- Carries two bevel gears on a cross shaft and passes their torque, 2.8 N·m about Y, to two brackets. Students should see the gears from above.
- Datum: the point where shaft (X) and tilt axis (Y) cross; Z is up.
- Shaft: 7.96 mm, 82 long, ends 3 mm into the brackets.
- Gears on the shaft: 58.2 mm across at X ±24.9, tapering at 45° to 46.4 at ±30.8. Their bush flanges end at ±31.8. They go in along Y as one set.
- Two more gears of that size, on Y, reach in from both ends.
- Brackets: flat against the sides at X ±38, 5 mm thick, up to Z 20.8, each held by two M3 screws at Y ±20, Z −2. From X ±43.4 outwards they rise to Z 22.5 and slope down from there at 28°.
- Below lies a trough: flanks at 30°, tangent to a 45 mm radius about Y. The part needs 0.7 mm of up and down adjustment.
- Ten a year.

Gears enter along Y from both ends, so the frame is a box open there and closed round the shaft. It is printed in clear tinted PETG, standing on an open end: the layers then run round the box, as the load does.

Inside it is 64 mm wide, which leaves each bush flange 0.2 mm. The side walls are 6 mm, enough for 4 mm long M3 inserts. The shaft's seats are reamed in line; 2.8 N·m / 70 mm puts 40 N on each, under 1 MPa.

The lower outside edges are cut at 30° to keep 0.7 mm from the trough. A square inner corner would leave only 0.6 mm of wall there, so the corners are bevelled at 45°, parallel to the gears' backs and 1.8 mm from them. At least 4.3 mm of wall remains.

The top is 7 mm thick, with 5 mm ears over the brackets. Closed, it would hide the gears: printed PETG this thick is milky, and students would see shadows at best. So it has a window 50 mm along X, as far as the widest part of the shaft's gears, and 44 mm along Y, printed on support. An 8 mm bar at each open end keeps the box closed round the shaft. A 2 mm clear acrylic pane of 60 x 54 mm is glued over the window, with 5 mm of overlap all round, to keep fingers out of the teeth.

The model, in FreeCAD:

```python
"""Gear frame."""

import FreeCAD as App
import Part
from FreeCAD import Vector
from math import atan2, cos, radians, sin, tan

LEAD = 0.4  # lead-in on bores
INSERT_WALL = 0.5  # a heat-set insert stands this far round its thread
KEEL_R, FLANK, FLANK_T = 50, 30, 5
INNER_R = KEEL_R - FLANK_T
SHAFT_D = 8
FRAME_HALF, FRAME_L, FRAME_TOP, FRAME_BOTTOM, FRAME_R = 38, 60, 39, -38, 5
FRAME_ROOM, FRAME_CORNER = 32, 7.5
FRAME_FLOAT = 0.7  # up and down between the brackets, until the gears on Y have centred it and its screws are tightened
WINDOW_L, WINDOW_W = 50, 44  # shows the gears from above; a clear pane of 60 x 54 x 2 is glued over it
EAR_Z, FLARE_Z = 21.5, 30
ROOT_T = 5
FOOT_T = 10
STRUT_X = 77.5
STRUT_ANGLE = 28
ROOT_SCREW_Y = 20
ROOT_SCREW_Z = -2


def slope_z(x, radius):
    """Height at x of the flank that touches a circle about the tilt axis."""
    return x * tan(radians(FLANK)) - radius / cos(radians(FLANK))


def slope_x(z, radius):
    return (z + radius / cos(radians(FLANK))) / tan(radians(FLANK))


def bore(d, depth, lead=LEAD):
    """A hole down from z = 0, with a lead-in."""
    hole = Part.makeCylinder(d / 2, depth - lead, Vector(0, 0, -depth))
    return hole.fuse(Part.makeCone(d / 2, d / 2 + lead, lead, Vector(0, 0, -lead)))


def insert_hole(size, depth):
    return bore(size + 2 * INSERT_WALL, depth, 0.3)


def at(x, z):
    """A point of the section, on the frame's -y end."""
    return Vector(x, -FRAME_L / 2, z)


HALF_TURN = App.Placement(Vector(0, 0, 0), App.Rotation(Vector(0, 0, 1), 180))
PAIR = [App.Placement(), HALF_TURN]
TO_X = App.Rotation(Vector(0, 1, 0), 90)
ROOT_SEATS = [half * App.Placement(Vector(FRAME_HALF, j * ROOT_SCREW_Y, ROOT_SCREW_Z), TO_X) for half in PAIR for j in (-1, 1)]
ROOT_X = FRAME_HALF + ROOT_T
STRUT_Z = slope_z(STRUT_X, INNER_R - FOOT_T)
SHOULDER_Z = STRUT_Z + (STRUT_X - ROOT_X) * tan(radians(STRUT_ANGLE))

skin = INNER_R - FRAME_FLOAT

# rounded top corner
round_x, round_z = FRAME_HALF - FRAME_R, FRAME_TOP - FRAME_R
round_mid = at(round_x + FRAME_R * cos(radians(45)), round_z + FRAME_R * sin(radians(45)))
corner = Part.Arc(at(round_x, FRAME_TOP), round_mid, at(FRAME_HALF, round_z)).toShape()

# flare, which leaves the wall straight down and ends at the shoulder
drop = FLARE_Z - SHOULDER_Z
flare_r = (ROOT_T**2 + drop**2) / (2 * ROOT_T)
half_angle = atan2(ROOT_T, drop)
flare_mid = at(FRAME_HALF + flare_r * (1 - cos(half_angle)), FLARE_Z - flare_r * sin(half_angle))
flare = Part.Arc(at(FRAME_HALF, FLARE_Z), flare_mid, at(ROOT_X, SHOULDER_Z)).toShape()

outline = [
    Part.makeLine(at(0, FRAME_TOP), at(round_x, FRAME_TOP)),
    corner,
    Part.makeLine(at(FRAME_HALF, round_z), at(FRAME_HALF, FLARE_Z)),
    flare,
]
outline += Part.makePolygon([
    at(ROOT_X, SHOULDER_Z),
    at(ROOT_X, EAR_Z),
    at(FRAME_HALF, EAR_Z),
    at(FRAME_HALF, slope_z(FRAME_HALF, skin)),
    at(slope_x(FRAME_BOTTOM, skin), FRAME_BOTTOM),
    at(0, FRAME_BOTTOM),
    at(0, FRAME_TOP),
]).Edges
side = Part.Face(Part.Wire(outline)).extrude(Vector(0, FRAME_L, 0))
frame = side.fuse(side.mirror(Vector(0, 0, 0), Vector(1, 0, 0))).removeSplitter()

room, cut = FRAME_ROOM, FRAME_ROOM - FRAME_CORNER
inside = Part.makePolygon([at(-cut, -room), at(cut, -room), at(room, -cut), at(room, room), at(-room, room), at(-room, -cut), at(-cut, -room)])
frame = frame.cut(Part.Face(inside).extrude(Vector(0, FRAME_L, 0)))

# window
frame = frame.cut(Part.makeBox(WINDOW_L, WINDOW_W, FRAME_TOP, Vector(-WINDOW_L / 2, -WINDOW_W / 2, FRAME_TOP / 2)))

for half in PAIR:
    seat = half * App.Placement(Vector(FRAME_HALF, 0, 0), TO_X)
    frame = frame.cut(bore(SHAFT_D, FRAME_HALF - FRAME_ROOM).transformed(seat.toMatrix()))
for seat in ROOT_SEATS:
    frame = frame.cut(insert_hole(3, FRAME_HALF - FRAME_ROOM).transformed(seat.toMatrix()))

result = frame.removeSplitter()
Part.show(result)
```
